Along the upper edge of a machine guard, on its left and right, a rail joins the front and rear corner posts. Left and right should be the same piece.

1. The posts are 30 mm slotted profile, 890 mm apart face to face. Their slots take the heads of M8 x 20 button-head screws behind lips 2.2 mm thick, and the posts have holes for the key.
2. An intermediate upright meets the rail's underside, centred 313 mm from the front post's face. An M8 button-head screw stands out of its top; its 5 mm hexagon key can come only from above.
3. Roof and side panels hang on holders that clip into 8.2 mm slots, facing inward and down.
4. The roof sheet weighs 13 kg; at worst a rail carries half, 6.5 x 9.81 = 64 N.
5. Output: 80 a year.

Three things fasten to this rail: posts at its ends, an upright from below and panels along it. A length of 30 x 30 mm slotted profile in 6063-T6 takes all of them, so I saw it to 890 mm and only add threads and one hole.

The profile's 6.8 mm core hole is the right size for tapping M8. Each end is threaded 24 mm deep. A 20 mm screw loses 2.2 mm to the post's lip and enters 17.8 mm, over two diameters, which suits soft aluminium, and it never reaches the end of the thread.

The upright's screw head sits in the lower slot. A 6 mm hole, drilled down through the rail 313 mm from the front end, lets the 5 mm key through, 5.77 mm over its corners. Without it that screw could not be tightened.

The section is symmetrical and the hole vertical, so the same rail serves left and right.

CAD program (build123d, mm):

```python
"""Side top rail. z runs to the rear from the front post's face; y is up."""

from build123d import *

DEPTH = 950
PROFILE, SLOT_MOUTH, SLOT_LIP, SLOT_WIDE, SLOT_FLOOR, PROFILE_CORE = 30, 8.2, 2.2, 16.5, 9, 6.8  # slot B8
SPAN_Y = DEPTH - 2 * PROFILE
SIDE_POST_Y = -132
ADD, CUT = Mode.ADD, Mode.SUBTRACT
X, Y, Z = Vector(1, 0, 0), Vector(0, 1, 0), Vector(0, 0, 1)
ORIGIN = [(0, 0, 0)]


def aim(at, way, across=None):
    """A place whose z points along way."""
    return Plane(origin=at, z_dir=way, x_dir=across or (Y if abs(Vector(way).X) > 0.9 else X - Vector(way) * Vector(way).X)).location


def boss(d, length, places=ORIGIN, way=Z, mode=ADD):
    with Locations(*[aim(p, way) for p in places]):
        Cylinder(d / 2, length, align=(Align.CENTER, Align.CENTER, Align.MIN), mode=mode)


def drill(d, depth, places=ORIGIN, way=Z):
    boss(d, depth, places, way, CUT)


def counterbore(d, depth, head, sunk, places, way):
    drill(d, depth, places, way)
    drill(head, sunk, places, way)


def outline(corners):
    """A sketch through corners (u, v) or (u, v, radius)."""
    points = [c[:2] for c in corners]
    turn = sum(a[0] * b[1] - b[0] * a[1] for a, b in zip(points, points[1:] + points[:1]))
    with BuildSketch(mode=Mode.PRIVATE) as shape:
        Polygon(*(points if turn > 0 else points[::-1]), align=None)
        for u, v, radius in (c for c in corners if len(c) > 2):
            fillet(shape.vertices().sort_by_distance((u, v, 0))[0], radius)
    return shape.sketch


def symmetric(half):
    return outline(half + [(-c[0], *c[1:]) for c in reversed(half)])


def profile_section():
    face = PROFILE / 2
    groove = symmetric([(4.25, face - SLOT_FLOOR), (SLOT_WIDE / 2, face - 5), (SLOT_WIDE / 2, face - SLOT_LIP), (SLOT_MOUTH / 2, face - SLOT_LIP), (SLOT_MOUTH / 2, face + 1)])
    with BuildSketch(mode=Mode.PRIVATE) as section:
        RectangleRounded(PROFILE, PROFILE, 2)
        with PolarLocations(0, 4):
            add(groove, mode=CUT)
        Circle(PROFILE_CORE / 2, mode=CUT)
    return section.sketch


length = SPAN_Y
tapped = (0, 1)
keyholes = [SPAN_Y / 2 + SIDE_POST_Y]
screws = ()

face = PROFILE / 2
with BuildPart() as bar:
    extrude(profile_section(), amount=length)
    for end in tapped:
        drill(8, 24, [(0, 0, end * length)], -Z if end else Z)
    if keyholes:
        drill(6, PROFILE, [(0, face, z) for z in keyholes], -Y)
    if screws:
        counterbore(6.6, PROFILE, 11, SLOT_FLOOR, [(0, face, length / 2 + z) for z in screws], -Y)

result = bar.part
```
